Two suction cups on a robot's gripper hang from one part, which also shares the vacuum between them. From its centre, with z toward the workpiece, the cups screw in at y = ±56 mm with M10 × 1 threads 4.5 mm long. A hose elbow with an M5 thread 4 mm long enters from the opposite side at y = −56 mm. The part sits in a fork 40.08 mm wide, whose floor is 16 mm behind the centre; two M6 screws come in along x from both sides, reach 9 mm deep, and clamp it at a tilt of up to 20° that the user sets. The vacuum is 0.6 bar and the workpiece weighs up to 2.8 kg. Make 1,000 a year, fit for paint mist.

A solid bar can be carrier and manifold in one, which saves a tee and a second hose. I mill it from 6061-T6 flat bar, 140 × 40 × 16 mm. The 40 mm width fills the fork with 0.08 mm to spare, so the screws clamp it without bending the fork's arms much.

The vacuum channel is 6.8 mm across and drilled from both ends until the holes meet. That is also the tapping size for M8, so each end takes a thread and a plain set screw closes it. The screw goes in with thread sealant, as a dry thread would leak. The cup holes from one face and the M5 hole from the other run straight into the channel.

The M6 holes also point at the channel. Their drill tips stop 2.5 mm short of it, so the pivots cannot leak. The workpiece's 27 N hardly loads the bar; its thickness comes from the threads and the channel between them. The four upright corners are rounded to 10 mm.

CAD program (build123d, mm):

```python
"""Cup bar."""

import math
from types import SimpleNamespace as NS
from build123d import *

PITCH = {2: 0.4, 3: 0.5, 4: 0.7, 5: 0.8, 6: 1, 8: 1.25, 10: 1.5}
DRILL_POINT = 140
BAR = (40, 140, 16)
BAR_CORNER = 10
CUP_Y = 56
FITTING_Y = -CUP_Y


def chamfered(points):
    """The corners of an outline; a third number is that corner's chamfer."""
    out = []
    for before, p, after in zip(points[-1:] + points, points, points[1:] + points[:1]):
        out += [tuple(p[i] + (q[i] - p[i]) * p[2] / math.dist(p[:2], q[:2]) for i in (0, 1)) for q in (before, after)] if len(p) > 2 else [p]
    return out


def half_section(profile):
    return Face(Wire.make_polygon([(r, 0, z) for r, z in chamfered(profile)]))


def spun(profile):
    return Solid.revolve(half_section(profile), 360, Axis.Z)


def hole(at, way, d, depth, **more):
    """d to depth from at; "cbore": (d, depth), "tap": (d, pitch, depth), "ream": depth and "sink": d are cut from the same side."""
    return NS(**{"at": Vector(at), "way": Vector(way), "d": d, "depth": depth, "cbore": None, "tap": None, "ream": None, "sink": None, "point": DRILL_POINT, **more})


def tapped(at, way, m, length, pitch=None, **more):
    pitch = pitch or PITCH[m]
    return hole(at, way, round(m - pitch, 2), length + 2.2 * pitch, tap=(m, pitch, length), **more)


def drilled(holes):
    cutters = []
    for h in holes:
        steps = [(s[0] / 2, s[-1]) for s in (h.cbore, h.tap) if s] + ([(h.d / 2, h.ream), (h.d / 2 - 0.1, h.depth)] if h.ream else [(h.d / 2, h.depth)])
        profile, z = [(0, 0)], 0
        for r, to in steps:
            profile, z = profile + [(r, z), (r, to)], to
        if h.sink:
            profile[1:2] = [(h.sink / 2, 0), (h.d / 2, (h.sink - h.d) / 2)]
        tip = z + steps[-1][0] / math.tan(math.radians(h.point / 2))
        cutters.append(Plane(h.at, z_dir=h.way) * spun(profile + [(0, tip)]))
    return cutters


UP, DOWN = (0, 0, 1), (0, 0, -1)


def cup_bar_holes():
    x, y, z = (size / 2 for size in BAR)
    return ([hole((0, s * y, 0), (0, -s, 0), 6.8, y + 1, tap=(8, PITCH[8], 9)) for s in (1, -1)] + [tapped((s * x, 0, 0), (-s, 0, 0), 6, 11) for s in (1, -1)]
            + [tapped((0, s * CUP_Y, z), DOWN, 10, 6.5, 1) for s in (1, -1)] + [tapped((0, FITTING_Y, -z), UP, 5, 6)])


with BuildPart() as bar:
    Box(*BAR)
    fillet(bar.edges().filter_by(Axis.Z), BAR_CORNER)
    add(drilled(cup_bar_holes()), mode=Mode.SUBTRACT)

result = bar.part
```
